Close a greased gearbox, and make its clutch let go when the user lifts a pin. Datum: pin axis at the worm wheel's mid-height; x, y, z in mm.

- Box: rim at z 7, slot-shaped, 76 × 54 outside, centred at x −15.8, wall 2.4. Screws of 3.5 mm at x/y −55.3/7.5 and 16.2/±21. A motor flange fills y below −25.2.
- Wheel hub: 17.2 across, top at z 5.
- Pin: 12 across up to a shoulder at z 6.5, then a 6.4 stem. It lifts 6 and must stop there.
- Two 4 mm balls in the pin, at z 2.5, are sprung outward to radius 7 (5.7 N, 3.6 N/mm). They drive the pin from open-topped notches in the hub; the hub's bore is 12.24.
- Lifted, the pin stays up until pushed. Lifting force 5 to 20 N.
- 300,000 a year.

The balls have to be pushed in from radius 7 to about 6.1 mm as they rise. A cone in the lid does this, starting 0.3 mm above the hub and closing at 20°.

At its narrow end the spring presses with 5.7 + 3.6 × 1.8 = 12 N, so lifting takes 2 × 12 × tan 20° = 9 N, plus friction. Just past the crest a groove 0.18 mm deep catches the balls and holds the pin up.

A turret round the pin rises to z 14.5. Its inner face at 12.5 stops the shoulder after 6 mm, and a 7 mm hole lets the stem through.

The rest is a 2 mm plate in moulded nylon, which slides well under grease. A lip 1.5 mm deep fits inside the box wall with 0.15 mm of play and keeps the grease in. The edge beside the motor is cut straight, 0.2 mm clear of the flange.

The part in OpenSCAD (millimetres):

```openscad
/*
Gearbox lid. Its cone presses the balls out of the wheel's notches as the pin is lifted; past the cone's crest they hold it up. It keeps the grease in.

Here x is measured from the motor shaft's axis, so the pin axis, the brief's datum, stands at x 20.8; y and z are the brief's.
*/

$fn = 96;

DRAFT = 0.6;
WALL = 2.4;
MOTOR_REAR = 28;
SHAFT_D = 8;
MODULE = 0.7;
WHEEL_TEETH = 50;
GEARS_Y = 56;
WHEEL_X = (SHAFT_D - 2 * MODULE + MODULE * WHEEL_TEETH) / 2;
BOX_X = 5;
BOX_L = 76;
BOX_W = 54;
BOX_RIM = 7;
LID_T = 2;
LID_SCREWS = [[-34.5, 7.5], [37, 21], [37, -21]];
WHEEL_HUB = 10;
CLUTCH_D = 12;
CLUTCH_LIFT = 6;
CLUTCH_SHOULDER = 6.5;
STEM_D = 6.4;
SLOPE = tan(DRAFT);

bore = CLUTCH_D / 2 + 0.12;
mouth = WHEEL_HUB / 2 + 0.3;
stop = CLUTCH_SHOULDER + CLUTCH_LIFT;
eps = 0.01;

function flange_t(z) = 2.8 - SLOPE * abs(z - BOX_RIM);

// A solid of revolution about the wheel's axis through [radius, z] corners.
module turned(profile) {
    translate([WHEEL_X, 0, 0])
        rotate_extrude()
            polygon(profile);
}

// A drafted boss, d across at its tip.
module boss(d, root, tip) {
    translate([WHEEL_X, 0, root])
        cylinder(h = tip - root, r1 = d / 2 + SLOPE * (tip - root), r2 = d / 2);
}

// The box's outline, moved in by inset.
module slot(inset = 0) {
    for_x = (BOX_L - BOX_W) / 2;
    translate([BOX_X, 0])
        hull()
            for (x = [-for_x, for_x])
                translate([x, 0])
                    circle(d = BOX_W - 2 * inset, $fn = 192);
}

// plate with screw ears, cut straight beside the motor flange
module plate() {
    beyond = GEARS_Y - MOTOR_REAR - flange_t(BOX_RIM) - 0.2;
    translate([0, 0, BOX_RIM])
        linear_extrude(LID_T)
            difference() {
                union() {
                    slot();
                    for (p = LID_SCREWS)
                        translate(p) circle(3.9);
                }
                translate([-100, -beyond - 20]) square([200, 20]);
            }
}

// locating lip inside the box wall
module lip() {
    outer = WALL + 0.15;
    inner = WALL + 1.5;
    translate([0, 0, BOX_RIM - 1.5])
        linear_extrude(1.5 + eps)
            difference() {
                slot(outer);
                slot(inner);
            }
}

difference() {
    union() {
        plate();
        lip();

        // clutch housing
        translate([WHEEL_X, 0, mouth])
            cylinder(h = BOX_RIM - mouth + eps, d = CLUTCH_D + 5);
        boss(CLUTCH_D + 4.6, BOX_RIM, stop + LID_T);
    }

    // its stepped bore
    turned([
        [0, mouth - eps],
        [bore + 0.9, mouth - eps],
        [bore + 0.9, mouth],
        [bore, mouth + 2.5],
        [bore + 0.18, mouth + 2.9],
        [bore + 0.18, mouth + 3.6],
        [bore, stop],
        [STEM_D / 2 + 0.3, stop],
        [STEM_D / 2 + 0.3, stop + LID_T + eps],
        [0, stop + LID_T + eps],
    ]);

    // screw holes
    for (p = LID_SCREWS)
        translate([p.x, p.y, BOX_RIM - eps])
            cylinder(h = LID_T + 2 * eps, d = 3.8);
}
```
